This piece closes the pivot of a folding knife from the front and sets how freely the blade turns. It screws onto a fixed tube with an M22 x 0.5 thread that stands 2.5 mm above the handle's flat front face and has a 19.5 mm finger bore. It bears on that face round a 22.5 mm hole. The nearest obstacle is a flush screw head, 4.4 mm across, centred 19 mm from the axis. Clamping is light, but the setting must hold through years of opening and must be adjustable at the bench, 20,000 times a year. Fingers rub past it, often wet.

With only 2.5 mm of thread to use, the nut is 2.5 mm thick and ends flush with the tube. After a 0.4 mm chamfer at the mouth, about four threads of 0.5 mm pitch carry, which is enough for a light setting. It is turned from hollow 303 stainless bar, which resists sweat.

The outside is 33 mm, so it bears widely on the handle and misses the screw head by 0.3 mm. The face slopes from a 1.1 mm rim up to a flat 25.5 mm across, so fingers and pocket cloth slide over it.

A hexagon would put corners under the hand. Four 2 mm holes on a 29 mm circle take a pin spanner instead. They go right through, so they can be drilled from the flat side, where the drill does not wander on the cone. The nut has no shoulder to stop on; removable threadlocker keeps the setting.

The model, in OpenSCAD:

```openscad
// Ring nut.

$fn = 96;

ring_d = 33;
ring_land_d = 25.5;
ring_rim = 1.1;
mouth = 0.4;
nut_t = 2.5;
spanner_count = 4;
spanner_d = 2;
spanner_r = 14.5;
spanner_angle = -8;
thread_d = 22;

bore = thread_d / 2;
eps = 0.01;

module ring() {
    rotate_extrude()
        polygon([
            [bore, 0], [ring_d / 2, 0], [ring_d / 2, ring_rim], [ring_land_d / 2, nut_t],
            [bore + mouth, nut_t], [bore, nut_t - mouth],
        ]);
}

module spanner_holes() {
    for (i = [0 : spanner_count - 1])
        rotate([0, 0, spanner_angle + i * 360 / spanner_count])
            translate([spanner_r, 0, -eps])
                cylinder(d = spanner_d, h = nut_t + 2 * eps);
}

module nut() {
    difference() {
        ring();
        spanner_holes();
    }
}

nut();
```
